A small indoor robot carries each wheel on the shaft of a gearmotor, and this part holds that gearmotor on a 2 mm deck. Measured from the deck's top and the motor's mounting face, the motor axis is level and 14 mm up. The face has a 9 mm boss, 3.5 mm high, and three M2 threads on a 7.5 mm radius, one of them straight above the axis. Behind the face the body is 19 mm across flats for 18 mm, then 22 mm round. The deck has four 3.4 mm holes, 9 mm to either side of the axis, 4.5 and 20 mm behind the face. The wheel's hub turns 6.4 mm in front of the face. At worst the floor pushes up with 29 N, 33 mm in front of the face. 1,500 are needed a year.

The gearhead's lower flat is only 1.5 mm above a 3 mm foot, so the inside corner's radius must stay below 1.5 mm. A bend of 3 mm radius would hold the motor off its seat. I therefore saw the part from extruded 6061 angle with a 0.5 mm root, then mill and drill it and anodise it black.

- **Leg:** 3 mm thick, with a 9.2 mm hole that centres the boss. Pan heads 1.6 mm high leave 1.8 mm to the hub. Bending across the hole is 29 × 33 / 33 mm³, about 30 MPa.
- **Foot:** 31 mm wide and 26.5 mm long, with four M3 threads, because no nut could be held under the motor. The worst load pulls the front pair with 29 × 56.5 / 19 = 86 N together.
- **Notch:** the round motor body would touch the foot's rear, so a 10 mm wide notch clears it.

The model, in build123d:

```python
"""Motor bracket. Cut from extruded aluminium angle; the foot lies on z = 0, the deck's top, and runs to +y from the leg's outer face on y = 0; the motor's mounting face is on y = 3."""

from build123d import *

DECK_T = 2
GROUND_GAP = 8
M2_HOLE = 2.4
FOOT_ROWS = (54, 69.5)  # the deck's hole rows, measured outward from the robot's middle, as MOTOR_OUT is
FOOT_HOLE_X = 9
BOTTOM_TOP = GROUND_GAP + DECK_T
WHEEL_D = 48
AXLE_Z = WHEEL_D / 2
MOTOR_OUT = 74
BOSS_D = 9
MOTOR_SCREW_R = 7.5
BRACKET_T, BRACKET_W, BRACKET_H, BRACKET_L, BRACKET_CORNER = 3, 31, 25.5, 26.5, 4
BRACKET_ROOT = 0.5  # inside corner of the extruded angle; the gearhead's lower flat lies 1.5 above the foot
RELIEF_W, RELIEF_AT = 10, 24.5  # a notch in the foot under the motor's can
BOSS_HOLE = BOSS_D + 0.2
FOOT_THREADS = [(side * FOOT_HOLE_X, MOTOR_OUT + BRACKET_T - out) for side in (-1, 1) for out in FOOT_ROWS]

with BuildPart() as bracket:
    with BuildSketch(Plane.YZ) as section:
        Polygon((0, 0), (BRACKET_L, 0), (BRACKET_L, BRACKET_T), (BRACKET_T, BRACKET_T), (BRACKET_T, BRACKET_H), (0, BRACKET_H), align=None)
        fillet(section.vertices().sort_by_distance((BRACKET_T, BRACKET_T, 0))[0], BRACKET_ROOT)
    extrude(amount=BRACKET_W / 2, both=True)
    fillet(bracket.edges().filter_by(Axis.Y).group_by(Axis.Z)[-1] + bracket.edges().filter_by(Axis.Z).group_by(Axis.Y)[-1], BRACKET_CORNER)
    with BuildSketch():
        with Locations((0, BRACKET_L)):
            SlotCenterToCenter(2 * (BRACKET_L - RELIEF_AT), RELIEF_W, rotation=90)
    extrude(amount=BRACKET_T, mode=Mode.SUBTRACT)
    with BuildSketch(Plane.XZ):
        with Locations((0, AXLE_Z - BOTTOM_TOP)):
            Circle(BOSS_HOLE / 2)
            with PolarLocations(MOTOR_SCREW_R, 3, 90):
                Circle(M2_HOLE / 2)
    extrude(amount=-BRACKET_T, mode=Mode.SUBTRACT)
    with Locations(*[(x, y, BRACKET_T) for x, y in FOOT_THREADS]):
        Hole(1.5, BRACKET_T)  # M3

result = bracket.part
```
